This beam closes the loading end of a welded machine skid, 2400 mm wide, whose top is 300 mm and whose underside is 100 mm above the floor. At each end it meets a side beam 100 mm wide and 200 mm high, flush on every face, and a foot 200 mm square stands under each corner. It carries the cabin's front wall, about 3 kN, and behind that the front edge of the steel deck with two legs of the test table, 375 mm each side of the middle: about 3.5 kN more while a part is pressed. Four M6 screws come down from that wall, 25 mm behind the front face, at 300 and 900 mm each side of the middle. Four more hold a docking unit to the front face, 460 mm each side of the middle, 40 and 150 mm above the underside; it pulls on each upper one with 1.2 kN. Nobody can reach inside once the skid is welded. Dry hall; 20 a year.

The side beams give the outside, 100 x 200 mm, so I use the same stock box section, sawn to length. Between the feet 2 m are free: 3 kN spread over that makes 750 Nm, and 3.5 kN on the table's two legs, each 625 mm from a foot, 1.1 kNm more. Together that is about 11 MPa, so bending doesn't choose the wall. The screws do. No nut can be held inside, so all eight M6 threads are tapped straight into the wall, and 6 mm gives each a full diameter of thread.

Both ends are mitred at 45°, 2400 mm over the tips. A square butt would leave an open tube end at each corner, to be capped; the mitre closes it with the same weld that joins the beams. The holes are drilled in a jig, and the beam is painted after welding, with the skid.

CAD program (build123d, mm):

```python
"""Front beam, in its own coordinates: x runs along it, with its middle at 1150; the front face is at y = -50 and the underside at z = -100.

The screws are first placed in the skid's coordinates: x from the front face, y from the middle, z from the floor.
"""

import math
from typing import NamedTuple
from build123d import *

SKID_W = 2400
FOOT_H = 100
BEAM_W, BEAM_H = 100, 200
SKID_TOP = FOOT_H + BEAM_H
EDGE_BREAK, MITRE_BREAK = 0.3, 0.15  # cut plates and sawn tubes are dressed by hand before they are painted: the chamfer, and the radius that takes a quarter of a millimetre off a mitre's tip
CABIN_L = 3400
POST = 50
BAY_L = 2075
DOCK_LEG = 70
DOCK_LEG_Y = 460
STOCK = 3  # on the machined faces of castings
PITCH = {3: 0.5, 4: 0.7, 5: 0.8, 6: 1, 8: 1.25, 10: 1.5, 12: 1.75, 16: 2, 20: 1.5, 24: 3}  # M20 is the fine thread of cable glands
CLEARANCE = {3: 3.4, 4: 4.5, 5: 5.5, 6: 6.6, 8: 9, 10: 11, 12: 13.5, 16: 17.5, 24: 26}
CAP_HEAD = {3: (5.5, 2.5), 4: (7, 3), 5: (8.5, 4), 6: (10, 5), 8: (13, 6), 10: (16, 8), 12: (18, 10), 16: (24, 14)}  # ISO 4762: across, key
HERE = Location()
FAR = Rot(-90, 0, 0)
NEAR = Rot(90, 0, 0)
FORTH = Rot(0, -90, 0)
SIDES = (-1, 1)


class Bore(NamedTuple):
    """A drilled hole from `at` toward its -z; `thread` is the tapped depth, `sink` a countersink's diameter."""

    at: Location
    d: float
    depth: float
    thread: float = 0
    reamed: bool = False
    sink: float = 0
    blind: bool = False


class Seat(NamedTuple):
    """A milled flat ring with its floor at `at`; what stands on it, up to `high`, is cut away. With `fit`, its wall is H7."""

    at: Location
    inner: float
    outer: float
    high: float = STOCK
    fit: bool = False


class Bolts(NamedTuple):
    """Screws whose heads bear at `heads`; they pass `grip` of work before their thread takes hold."""

    size: int
    length: int
    grip: float
    heads: list
    sunk: float = 0
    kind: str = "ISO4762"

    def through(self, start=0.0, end=None):
        sink = 2.24 * self.size if self.kind == "ISO10642" else 0
        return [Bore(at * Pos(0, 0, -start), CLEARANCE[self.size], (end or self.grip) - start, sink=sink) for at in self.heads]

    def tapped(self, wall=0.0):
        """Blind threads, or threads right through a wall of that thickness."""
        deep, pitch = self.length - self.grip, PITCH[self.size]
        thread, depth = (wall, wall) if wall else (math.ceil(deep + 1.5 * pitch), math.ceil(deep + 4 * pitch))
        return [Bore(at * Pos(0, 0, -self.grip), self.size, depth, thread, blind=not wall) for at in self.heads]

    def counterbores(self):
        return [Seat(at, 0, math.ceil(CAP_HEAD[self.size][0] + 1.5), self.sunk) for at in self.heads]

    def in_tube(self):
        """A hole for the head and the key in a tube's outer wall, its rim broken, and one for the shank in the wall that it bears on."""
        way_in = CAP_HEAD[self.size][0] + 3
        return [Bore(at * Pos(0, 0, self.sunk), way_in, self.grip, sink=way_in + 2 * EDGE_BREAK) for at in self.heads] + self.through()

    def moved(self, place):
        return self._replace(heads=[place * at for at in self.heads])


def seen_from(place, features):
    """Holes or seats, in the coordinates of the piece that stands at `place`."""
    return [f._replace(at=place.inverse() * f.at) for f in features]


def outline(points):
    """A face through corners (x, y), or (x, y, radius) where one is rounded."""
    turn = sum(a[0] * b[1] - b[0] * a[1] for a, b in zip(points, [*points[1:], points[0]]))
    face = Face(Wire.make_polygon([p[:2] for p in (points if turn > 0 else points[::-1])]))
    for x, y, radius in (p for p in points if len(p) > 2):
        face = face.fillet_2d(radius, [face.vertices().sort_by_distance((x, y, 0))[0]])
    return face


def round_body(profile, at=HERE):
    """A profile of (radius, height) corners, revolved about z of `at`."""
    return at * Solid.revolve(Plane.XZ * outline(profile), 360, Axis.Z)


def drill(holes):
    """Threads are drawn at their major diameter; blind holes end in the drill's point."""
    tools = []
    for hole in holes:
        r = hole.d / 2
        core = r - PITCH[hole.d] / 2 if hole.thread and hole.blind else r
        mouth = [(0, 0.5), (hole.sink / 2 + 0.5, 0.5), (r, r - hole.sink / 2)] if hole.sink else [(0, 0.5), (r, 0.5)]
        step = [(r, -hole.thread), (core, -hole.thread)] if core < r else []
        end = [(core, -hole.depth), (0, -hole.depth - 0.6 * core)] if hole.blind else [(r, -hole.depth - 0.5), (0, -hole.depth - 0.5)]
        tools.append(round_body(mouth + step + end, hole.at))
    if tools:
        add(tools, mode=Mode.SUBTRACT)


def break_edges(part, axis=Axis.Z, mitred=False):
    """All round the two end faces of a blank: square cuts are chamfered, mitres rounded."""
    faces = part.faces().sort_by(axis)
    edges = faces[0].edges() + faces[-1].edges()
    if mitred:
        fillet(edges, MITRE_BREAK)
    else:
        chamfer(edges, EDGE_BREAK)


def facing(side, x, y, z):
    """A place whose +z points to that side of y."""
    return Pos(x, y, z) * (FAR if side > 0 else NEAR)


class Tube(NamedTuple):
    w: float
    h: float
    wall: float
    r: float


class Member(NamedTuple):
    """A sawn length of tube along its own x, and where its copies stand."""

    tube: Tube
    length: float
    places: list
    holes: list
    mitre: float


BEAM_TUBE = Tube(BEAM_W, BEAM_H, 6, 10)
POST_TUBE = Tube(POST, POST, 2, 3)
DOCK_LEG_TUBE = Tube(DOCK_LEG, DOCK_LEG, 4, 6)


def member(tube, length, places, *holes, mitre=0):
    """Of the given holes it takes those that start on its first copy."""
    near = lambda p: -tube.w < p.X < length + tube.w and abs(p.Y) < tube.w / 2 + 0.1 and abs(p.Z) < tube.h / 2 + 0.1
    return Member(tube, length, places, [h for group in holes for h in seen_from(places[0], group) if near(h.at.position)], mitre)


H = POST / 2
EDGE = SKID_W / 2
BEAM_Z, BEAM_Y = FOOT_H + BEAM_H / 2, EDGE - BEAM_W / 2
BAYS = (HERE, Pos(BAY_L, 0, 0) * Rot(0, 0, 180))  # the far one is the near one turned round
WALL_BOLTS = Bolts(6, 10, POST_TUBE.wall, [Pos(x, y, SKID_TOP + POST_TUBE.wall) for x in (H, CABIN_L - H) for y in (-900, -300, 300, 900)] + [Pos(x, s * (EDGE - H), SKID_TOP + POST_TUBE.wall) for x in (2300, CABIN_L - POST - 225) for s in SIDES], POST - POST_TUBE.wall)
BAY_SILL_BOLTS = Bolts(6, 10, POST_TUBE.wall, [facing(-1, BAY_L / 2 + x, -EDGE - POST_TUBE.wall, SKID_TOP - H) for x in (-750, 0, 750)], POST - POST_TUBE.wall)  # the bays come off for transport
DOCK_BOLTS = Bolts(6, 12, DOCK_LEG_TUBE.wall, [Pos(-DOCK_LEG_TUBE.wall, s * DOCK_LEG_Y, z) * FORTH for s in SIDES for z in (140, 250)], DOCK_LEG - DOCK_LEG_TUBE.wall)
BEAM_HOLES = [h for bolts in (WALL_BOLTS, *map(BAY_SILL_BOLTS.moved, BAYS), DOCK_BOLTS) for h in bolts.tapped(BEAM_TUBE.wall)]
FRONT_BEAM = member(BEAM_TUBE, SKID_W - BEAM_W, [Pos(BEAM_W / 2, BEAM_Y, BEAM_Z) * Rot(0, 0, -90)], BEAM_HOLES, mitre=45)
m = FRONT_BEAM

over = m.tube.w if m.mitre else 0
with BuildPart() as part:
    with BuildSketch(Plane.YZ.offset(-over)):
        RectangleRounded(m.tube.w, m.tube.h, m.tube.r)
        RectangleRounded(m.tube.w - 2 * m.tube.wall, m.tube.h - 2 * m.tube.wall, m.tube.r - m.tube.wall, mode=Mode.SUBTRACT)
    extrude(amount=m.length + 2 * over)
    if m.mitre:
        with BuildSketch():
            add(outline([(-over, -over), (m.length + over, -over), (m.length - over, over), (over, over)]))
        extrude(amount=m.tube.h, both=True, mode=Mode.INTERSECT)
    break_edges(part, Axis.X, m.mitre)
    drill(m.holes)

result = part.part
```
